A flat link, 3 mm thick, slides behind a 2 mm steel plate in a switch drive. Two of these parts, fixed for good in the link, hang it on the plate and guide it. The plate has slots 5.2 mm wide and 25 mm long with 0.5 mm corner radii; the link must travel 20 mm and stop dead at each end. The gap between link and plate is 0.2 mm, and the link's far face must stay flush because a crank turns close to it. At the stop one rivet may have to take the hand's whole push, 640 N. Expect several thousand greased strokes. Production is 80,000 pieces a year.

A round pin would meet the slot's end on a line and dent it. I give the rivet a square neck, 5 x 5 mm with 0.5 mm corners. It slides on flats with 0.2 mm of play, can't turn, and meets the end squarely: 640 N over 4 x 2 mm of flat is 80 MPa. Five millimetres in a 25 mm slot leaves the 20 mm of travel.

The neck is 2.4 mm long: plate, gap, and 0.2 mm of play under the head. The head is 8 mm across, so it overlaps the slot by 1.4 mm on each side.

On the other side a 4 mm tenon passes through the link and is riveted into a countersink, flush. Its shear is 640 / 12.6 = 51 MPa. Cold heading makes head, square and tenon in one run, and soft C10C rivets without cracking.

The model, in FreeCAD:

```python
"""Guide rivet. Its square neck slides on flats, and meets the slot's ends squarely."""

import FreeCAD as App
import Part
from FreeCAD import Vector

TENON = 4
TENON_HEAD = 5.8
THICK = 3
LINK_FRONT = -2.2
GUIDE_W = 5
GUIDE_R = 0.5
GUIDE_HEAD = 8
GUIDE_HEAD_H = 1.3

sink, neck = (TENON_HEAD - TENON) / 2, 0.2 - LINK_FRONT

rivet = Part.makeBox(GUIDE_W, GUIDE_W, neck, Vector(-GUIDE_W / 2, -GUIDE_W / 2, 0))
corners = [e for e in rivet.Edges if abs(e.CenterOfMass.z - neck / 2) < 1e-4]
rivet = rivet.makeFillet(GUIDE_R, corners)

tenon_head = Part.makeCone(TENON_HEAD / 2, TENON / 2, sink, Vector(0, 0, -THICK))
tenon = Part.makeCylinder(TENON / 2, THICK - sink, Vector(0, 0, sink - THICK))

head = Part.makeCylinder(GUIDE_HEAD / 2, GUIDE_HEAD_H, Vector(0, 0, neck))
rim = [e for e in head.Edges if abs(e.CenterOfMass.z - neck - GUIDE_HEAD_H) < 1e-4]
head = head.makeFillet(0.5, rim)

result = rivet.multiFuse([tenon_head, tenon, head]).removeSplitter()
Part.show(result)
```
